- Keeps dust and coolant spray out of the sensor room at the back of a motor, IP54, near 100 °C.
- It lies between a flat machined land and the rim of a metal cover. The rim is an octagon 186.5 mm across flats, with corners of radius 5 and a wall of 3.5 mm.
- Two M5 screws, at radius 94 in opposite corners, pull the cover down. Round each the rim widens inward to a boss of 12 mm.
- Four lugs on the land stand 0.4 mm inside the rim's wall.
- The cover comes off for service. 3,000 a year.

Only two screws press on a rim nearly 620 mm round, so the gasket has to be soft and thick enough to even out their pull. I take 2 mm NBR sheet squeezed to 1.6 mm, or 20 %.

It follows the rim's full 3.5 mm width, and the lugs keep it in place while the cover goes on. At the screws it widens with the bosses and runs on inside the holes, so a leak along a thread stays outside the seal. About 3.2 mm of rubber remains between each 5.5 mm hole and the room.

The inner outline is rounded where it meets the bosses. A rule die cuts the whole shape in one stroke, with no moulding tool to pay for.

CAD program (build123d, mm):

```python
"""Cover gasket."""

import math
from build123d import *

CLEARANCE = {2.5: 2.7, 3: 3.4, 4: 4.5, 5: 5.5, 8: 9}
GASKET_T = 1
COVER_GASKET_T = 2
BODY_CORNER = 3
COVER_AF = 186.5
COVER_WALL = 3.5
COVER_CORNER = 5
COVER_SCREW_R, COVER_SCREW_ANGLES = 94, (112.5, 292.5)
COVER_SCREW = 5
COVER_BOSS_D = 12


def polar(radius, degrees):
    return radius * math.cos(math.radians(degrees)), radius * math.sin(math.radians(degrees))


COVER_HOLES = [polar(COVER_SCREW_R, a) for a in COVER_SCREW_ANGLES]


def octagon(across, corner=BODY_CORNER):
    with BuildSketch() as sketch:
        RegularPolygon(across / 2, 8, major_radius=False, rotation=22.5)
        fillet(sketch.vertices(), corner)
    return sketch.sketch


def notch_outline(width):
    """The boss at the upper screw: round toward the room, and running out past the rim in +y."""
    with BuildSketch() as sketch:
        with Locations((COVER_HOLES[0][0], COVER_HOLES[0][1] + 15)):
            SlotCenterToCenter(30, width, rotation=90)
    return sketch.sketch


with BuildSketch() as opening:
    add(octagon(COVER_AF - 2 * COVER_WALL, 4))
    with PolarLocations(0, 2):
        add(notch_outline(COVER_BOSS_D), mode=Mode.SUBTRACT)
    offset(amount=-GASKET_T)
    offset(amount=GASKET_T)
with BuildPart() as gasket:
    with BuildSketch():
        add(octagon(COVER_AF, COVER_CORNER))
        add(opening.sketch, mode=Mode.SUBTRACT)
        with Locations(*COVER_HOLES):
            Circle(CLEARANCE[COVER_SCREW] / 2, mode=Mode.SUBTRACT)
    extrude(amount=COVER_GASKET_T)

result = gasket.part
```
